The pressure setting of a safety valve is held by an M16 x 1 hollow screw, and this part must jam that screw against the valve's barrel so that vibration cannot turn it. It bears on the barrel's flat end, a ring of 16 mm inside and 18.5 mm outside diameter, and is tightened to 8 N m with an open spanner while the screw is held. Above that face 9 mm of screw thread is free, and a seal wire is threaded past with its inner side 10.2 mm from the axis, so the part must stay inside that radius. The yearly number is 100,000.

At 8 N m the nut clamps with about 8 / (0.2 × 0.016) = 2,500 N. On the barrel's 68 mm² ring that is 37 MPa, which brass takes easily.

I choose a hexagon 19 mm across flats. It covers the whole ring, and the flats stand just outside the 18.5 mm barrel, so the spanner does not catch on it. Left sharp, the corners would reach 10.97 mm from the axis, 0.77 mm beyond the limit of 10.2 mm: a flat would clear the wire, but a corner that stopped under it would stand in its way. So the corners are turned to 20.2 mm, or 10.1 mm radius, which clears the wire by 0.1 mm and still leaves 6.9 mm of each flat for the spanner.

A thickness of 2.5 mm gives two and a half threads. It also leaves 6.5 mm of free thread above, so the nut can be backed off while the screw is set.

The nut is drilled, threaded and parted from C360 hexagon bar. Both faces are bevelled at the corners, down to a 19.2 mm circle that still covers the barrel's end, and the side that bears on the barrel is faced square to the thread.

The model, in FreeCAD:

```python
"""Locknut."""

from math import cos, radians, sin, tan

import FreeCAD as App
import Part
from FreeCAD import Vector

BEVEL = 30
FINE_D = 16
NUT_AF, NUT_H, NUT_CORNER, NUT_FACE = 19, 2.5, 20.2, 19.2  # the corners pass inside the seal wire


def half(*points):
    """Half a section, from (diameter, height) pairs."""
    return [Vector(0, d / 2, z) for d, z in points]


def bevel_depth(corner_d, face_d):
    """Depth of the bevel at a hexagon's corner."""
    return (corner_d - face_d) / 2 * tan(radians(BEVEL))


def prism(points, direction):
    """Extrude the closed polygon through the points."""
    return Part.Face(Part.makePolygon(points + points[:1])).extrude(direction)


def hexagon(af, height, corner_d, face_d):
    """A hexagon on z = 0 with a corner on +x; its corners are turned off and bevelled on both faces."""
    bevel = bevel_depth(corner_d, face_d)
    # the section lies on YZ, so that the seam of the revolve falls on a flat and not on a corner
    section = half((0, 0), (face_d, 0), (corner_d, bevel), (corner_d, height - bevel), (face_d, height), (0, height))
    turned = Part.Face(Part.makePolygon(section + section[:1])).revolve(Vector(0, 0, 0), Vector(0, 0, 1), 360)
    r = af / cos(radians(30)) / 2
    corners = [Vector(r * cos(radians(a)), r * sin(radians(a)), 0) for a in range(0, 360, 60)]
    return prism(corners, Vector(0, 0, height)).common(turned)


nut = hexagon(NUT_AF, NUT_H, NUT_CORNER, NUT_FACE).cut(Part.makeCylinder(FINE_D / 2, NUT_H + 2, Vector(0, 0, -1)))

result = nut
Part.show(result)
```
